Datum: y = 0 at a plug's stop face, cable toward +y; z = 0 at the body's underside; mm.
- Job: when pulled back 3, push the cage's latch tongue (up to 7 N) at least 0.25 beyond the plug's post. The post spans x = ±1.33, y = -5.1 to -2.5, and is 0.65 deep. Release zone 5.1 wide, 1.0 deep.
- Two cam channels, 1.25 wide at x = ±2.03. Their roof falls from z = 2.65 at y = -5.36 to z = 1.5 at y = -2.78, then runs level.
- Head to slide on: 13.2 wide, z = -0.85 to 7.85, y = 0.9 to 10.4. Room 14 wide, down to z = -1.4.
- Cap above z = 8.3, to y = 7.1, and to y = 8.6 over the middle 7.6.
- Return springs, 1.4 diameter at x = ±5.1, z = 8.1, push forward from y = 3.1, with up to 3.2 N together when pulled.
- Stops at y = 6.1, x = ±5.9 to ±6.6, take 50 N.
- A nylon pull tab joins at y = 10.4, z = 10.
- 200,000 a year.

One strip can be guide, spring and release at once, so the slider is stainless spring steel 301, 0.25 thick, formed in a progressive die and wrapped on a multi-slide. Inside bends are 1.0, four thicknesses, to suit spring temper.

Two prongs, 1.05 wide, run forward either side of the post. Each ends in a curl that touches the cam at home and is driven down 1.05, to 0.35 beyond the post. Over the prong's 14.4 length that bends it to 3 x 190,000 x 0.125 x 1.05 / 14.4² = 360 MPa. The tongue's load adds to this, and the total is to be tested.

Two tangs, 1.6 long, fold in under the cap. The springs push on their rear edges, and the same edges meet the stops. The top bridge lies behind the cap.

An ear, 11 x 2.2, has four slots for the tab's nylon to flow through. Dry-film PTFE keeps friction on the cam low.

The part in FreeCAD (millimetres):

```python
"""Latch slider. Dipped with its tab's root in clear dry-film PTFE lubricant before fitting: it slides on cam, guide and cage tongue"""

import math

import FreeCAD as App
import Part
from FreeCAD import Vector

HEAD_W = 13.9
HEAD_L = 10.4
HEAD_BOTTOM = -1.4
CAP_L = 7.1
CAP_Z = 8.3
KEY_W = 7.6
KEY_L = 8.6
PLAY = 0.1
SLIDER_T = 0.25
SLIDER_Y = 1.5
SLIDER_TOP = 10
SLIDER_R = 4 * SLIDER_T  # the least for spring strip
TAB_Y = HEAD_L  # at home the tab's root stops on the back of the springs' seats
SOLE_X = 3
PRONG_X, PRONG_W, PRONG_ROOT_Y = 1.5, 1.05, 9  # release prongs, within the 5.1 of SFF-8432
SIDE_X, SOLE_Z = (HEAD_W - SLIDER_T) / 2, HEAD_BOTTOM + SLIDER_T / 2
CURL_Y, CURL_Z, CURL_ANGLE = -5.4, 1.3, 225  # their curled ends push the cage's tongue 0.35 past the post
CURL_R = SLIDER_R + SLIDER_T
PRONG_Z = CURL_Z - CURL_R + SLIDER_T / 2
PRONG_LINE = [(PRONG_ROOT_Y, SOLE_Z), (3.6, SOLE_Z), (2.15, PRONG_Z), (CURL_Y, PRONG_Z)]
SPRING_D = 1.4
SPRING_X, SPRING_Z = 5.1, CAP_Z - PLAY - SLIDER_T / 2
TANG_L, TANG_RELIEF, TANG_ROOT_Z = 1.6, 0.4, 6.7  # the springs push the tangs' rear edges, which stop on two lugs of the cap
TANG_X = SPRING_X - SPRING_D / 2 - 3 * PLAY  # each tip reaches past its spring's end coil
TANG_LINE = [(SIDE_X, TANG_ROOT_Z), (SIDE_X, SPRING_Z), (TANG_X, SPRING_Z)]
SPRING_Y = SLIDER_Y + TANG_L
EAR_W, EAR_L, EAR_SLOT, EAR_SLOTS, EAR_PITCH = 11, 2.2, (1.6, 0.9), 4, 2.65  # keyed into the tab


def block(width, y0, y1, z0, z1, r=0):
    """A prism along y, centred on x."""
    p = Part.makeBox(width, y1 - y0, z1 - z0, Vector(-width / 2, y0, z0))
    if not r:
        return p
    return p.makeFillet(r, [e for e in p.Edges if abs(e.tangentAt(e.FirstParameter).y) > 0.9])


def section(centre, direction, width, t):
    """The outline of a strip that runs in direction, its width along x."""
    a = Vector(width / 2, 0, 0)
    n = direction.cross(Vector(1, 0, 0)) * (t / 2)
    return Part.makePolygon([centre - a - n, centre + a - n, centre + a + n, centre - a + n, centre - a - n])


def bent(line, t, r, width, x=0):
    """A strip bent along its middle line (y, z) with inside radius r."""
    points = [Vector(x, y, z) for y, z in line]
    radius = r + t / 2
    edges = []
    start = points[0]
    for before, corner, after in zip(points, points[1:], points[2:]):
        u = (corner - before).normalize()
        v = (after - corner).normalize()
        half = u.getAngle(v) / 2
        setback = radius * math.tan(half)
        a, b = corner - u * setback, corner + v * setback
        middle = corner + (v - u).normalize() * (radius / math.cos(half) - radius)
        edges += [Part.LineSegment(start, a).toShape(), Part.Arc(a, middle, b).toShape()]
        start = b
    edges.append(Part.LineSegment(start, points[-1]).toShape())
    profile = section(points[0], (points[1] - points[0]).normalize(), width, t)
    return Part.Wire(edges).makePipeShell([profile], True, False)


def slot(x, y, z, length, width, depth):
    """A round-ended slot along x, cut down from z."""
    r = width / 2
    x0, x1 = x - length / 2 + r, x + length / 2 - r
    outline = Part.Wire([
        Part.LineSegment(Vector(x0, y - r, z), Vector(x1, y - r, z)).toShape(),
        Part.Arc(Vector(x1, y - r, z), Vector(x1 + r, y, z), Vector(x1, y + r, z)).toShape(),
        Part.LineSegment(Vector(x1, y + r, z), Vector(x0, y + r, z)).toShape(),
        Part.Arc(Vector(x0, y + r, z), Vector(x0 - r, y, z), Vector(x0, y - r, z)).toShape(),
    ])
    return Part.Face(outline).extrude(Vector(0, 0, -depth))


result = (
    block(HEAD_W, SLIDER_Y, TAB_Y, HEAD_BOTTOM, SLIDER_TOP, r=SLIDER_R + SLIDER_T)
    .cut(block(HEAD_W - 2 * SLIDER_T, SLIDER_Y, TAB_Y, HEAD_BOTTOM + SLIDER_T, SLIDER_TOP - SLIDER_T, r=SLIDER_R))
    .cut(block(HEAD_W, 0, CAP_L + PLAY, CAP_Z - PLAY, SLIDER_TOP))
    .cut(block(KEY_W + 2 * PLAY, 0, KEY_L + PLAY, CAP_Z, SLIDER_TOP))
    .cut(block(HEAD_W, 0, SPRING_Y + TANG_RELIEF, TANG_ROOT_Z, CAP_Z))
    .cut(block(2 * SOLE_X, 0, PRONG_ROOT_Y, HEAD_BOTTOM, 0))
    .cut(block(2 * PRONG_X, 0, TAB_Y, HEAD_BOTTOM, 0))
    .fuse(block(EAR_W, TAB_Y, TAB_Y + EAR_L, SLIDER_TOP - SLIDER_T, SLIDER_TOP))
)
for i in range(EAR_SLOTS):
    x = (i - (EAR_SLOTS - 1) / 2) * EAR_PITCH
    result = result.cut(slot(x, TAB_Y + EAR_L / 2, SLIDER_TOP, *EAR_SLOT, SLIDER_T))

for side in (-1, 1):
    x = side * (PRONG_X + PRONG_W / 2)
    prong = bent(PRONG_LINE, SLIDER_T, SLIDER_R, PRONG_W, x)
    curl = Part.Face(section(Vector(x, CURL_Y, PRONG_Z), Vector(0, -1, 0), PRONG_W, SLIDER_T)).revolve(
        Vector(x, CURL_Y, CURL_Z), Vector(-1, 0, 0), CURL_ANGLE
    )
    tang = bent(TANG_LINE, SLIDER_T, SLIDER_R, TANG_L, side * (SLIDER_Y + TANG_L / 2))
    tang.rotate(Vector(0, 0, 0), Vector(0, 0, 1), side * 90)
    result = result.fuse(prong).fuse(curl).fuse(tang)

result = result.removeSplitter()
Part.show(result)
```
